Cooling water enters and leaves a servomotor through two of these adapters, screwed into the side of its aluminium housing. That makes 4,000 a year.

Requirements, measured from the housing's flat outer face:
- Inner side: G3/8 female thread through a wall about 7.3 mm thick. A jacket sleeve lies 8 mm below the face and must not be touched.
- A 17 x 22 x 1.5 mm sealing washer lies between housing and adapter.
- Outer side: G1/4 female for ISO 1179 stud ends, with 12 mm of thread.
- Flow 6 l/min of water with glycol and a corrosion inhibitor, at up to 10 bar.
- The fitter must be able to hold the adapter while tightening the hose fitting.

The port is a round part with a thread at each end, so I turn it from C360 brass, which cuts cleanly and stands up to the water. It is nickel plated. The washer seals at the outer face, so the coolant wets the G3/8 thread; without its inhibitor, the brass and nickel would make the housing's aluminium corrode there.

The G3/8 stub is 8 mm long. Less the 1.5 mm washer it reaches 6.5 mm into the housing, 1.5 mm short of the sleeve. That leaves fewer than five turns of thread, so the tightening torque needs a limit. A 2 mm relief behind the thread lets the shoulder seat squarely. The 23 mm shoulder covers the whole washer.

The body stands 13.5 mm high, enough for 12 mm of G1/4 thread. Two flats 19 mm apart take a spanner and leave 2.9 mm of wall beside the thread. The 7 mm bore passes 6 l/min at 2.6 m/s. The weakest place is the relief, where the wall is 1.4 mm for a short length.

The model, in CadQuery:

```python
"""Coolant port. z points out of the housing; z = 0 is the shoulder, which the washer holds 1.5 mm outside the housing's face."""

import cadquery as cq

G14 = 13.16
G38 = 16.66
PORT_D, PORT_H, PORT_AF, PORT_FLAT_H = 23, 13.5, 19, 9
PORT_STUB = 8
PORT_RELIEF_D = 14.6
PORT_RELIEF_W = 2
PORT_BORE = 7
PORT_THREAD, PORT_CORE_D, PORT_SOCKET = 12, 11.8, 14


def half_section(points):
    """A sketch to revolve about z, from (diameter, z) corners."""
    return cq.Workplane("XZ").polyline([(d / 2, z) for d, z in points]).close()


port = half_section([(PORT_BORE, -PORT_STUB), (G38 - 2, -PORT_STUB), (G38, 1 - PORT_STUB), (G38, -PORT_RELIEF_W), (PORT_RELIEF_D, -PORT_RELIEF_W),
                     (PORT_RELIEF_D, 0), (PORT_D, 0), (PORT_D, PORT_H - 1), (PORT_D - 2, PORT_H), (G14, PORT_H),
                     (G14, PORT_H - PORT_THREAD), (PORT_CORE_D, PORT_H - PORT_THREAD), (PORT_CORE_D, PORT_H - PORT_SOCKET),
                     (PORT_BORE, PORT_H - PORT_SOCKET)]).revolve(360, (0, 0), (0, 1))
flats = (
    cq.Workplane("XY", origin=(0, 0, PORT_H))
    .rarray(PORT_AF + PORT_D, 1, 2, 1)
    .rect(PORT_D, PORT_D)
    .extrude(-PORT_FLAT_H)
)

result = port.cut(flats)
```
